A delivery robot's curved plastic door turns about a vertical axis. At its foot and at its head, one of these joins it to two rollers that run in an arc rail. All sizes are from that axis; angles are from the door's middle.

- Rollers: at 179 mm radius, ±31 degrees. Each has an M4 stud 6 mm long. The roller's middle runs 7 mm off this part's face.
- Door: screw holes of 3.8 mm at 179 mm radius, at −38, 0 and 38 degrees. At the head it lies against this part, and has 10 mm holes round the ends of the roller studs. At the foot the door's gear, 8 mm high, lies between them; it is hollow for 5 mm over the studs.
- Fixed parts reach out to 165 mm; the drive pinion reaches in to 189 mm.
- The door weighs about 0.75 kg. At the end of its stroke one roller meets a buffer with 17 N along the arc.
- The rollers must stay in line although the plastic may creep.
- Dry and indoors; 2,400 a year.

Both rollers sit on one stiff piece, so the rail sees a fixed spacing whatever the plastic door does. That piece is a steel arc, 3.04 mm thick and 16 mm wide, centred on the 179 mm radius. It fills 171 to 187 mm and clears the fixed parts by 6 mm and the pinion by 2.

Its centre line runs to 42 degrees on each side, which leaves metal beyond the outer screws at 38. The rollers' M4 holes and the door's M3 holes are tapped. At M4 the sheet gives about four turns, and the 6 mm stud comes out far enough on the other side for a thin lock nut. The door's 3.8 mm holes leave play for M3 screws, so the plastic can shift a little without straining the arc.

The buffer's 17 N acts 7 mm off the face, so 8.5 mm from the middle of the sheet, and bends the arc with only 0.14 N m. Laser cutting suits the flat outline; the threads are drilled and tapped in a jig, and zinc plating protects it.

The part in CadQuery (millimetres):

```python
"""Door carrier."""

import math
import cadquery as cq

SHEET = 3.04


def round_body(radius, angle):
    return radius * math.sin(math.radians(angle)), -radius * math.cos(math.radians(angle))


RAIL_R = 179
ROLLER_ANGLE = 31
CARRIER_W = 16
CARRIER_HALF = 42
DOOR_SCREWS = (-38, 0, 38)
ROLLER_SPOTS = [round_body(RAIL_R, side * ROLLER_ANGLE) for side in (-1, 1)]

OUTER_R = RAIL_R + CARRIER_W / 2
INNER_R = RAIL_R - CARRIER_W / 2

result = (
    cq.Workplane("XY")
    .moveTo(*round_body(OUTER_R, -CARRIER_HALF))
    .threePointArc(round_body(OUTER_R, 0), round_body(OUTER_R, CARRIER_HALF))
    .tangentArcPoint(round_body(INNER_R, CARRIER_HALF), relative=False)
    .threePointArc(round_body(INNER_R, 0), round_body(INNER_R, -CARRIER_HALF))
    .tangentArcPoint(round_body(OUTER_R, -CARRIER_HALF), relative=False)
    .close()
    .pushPoints([round_body(RAIL_R, angle) for angle in DOOR_SCREWS])
    .circle(3 / 2)
    .pushPoints(ROLLER_SPOTS)
    .circle(4 / 2)
    .extrude(SHEET)
)
```
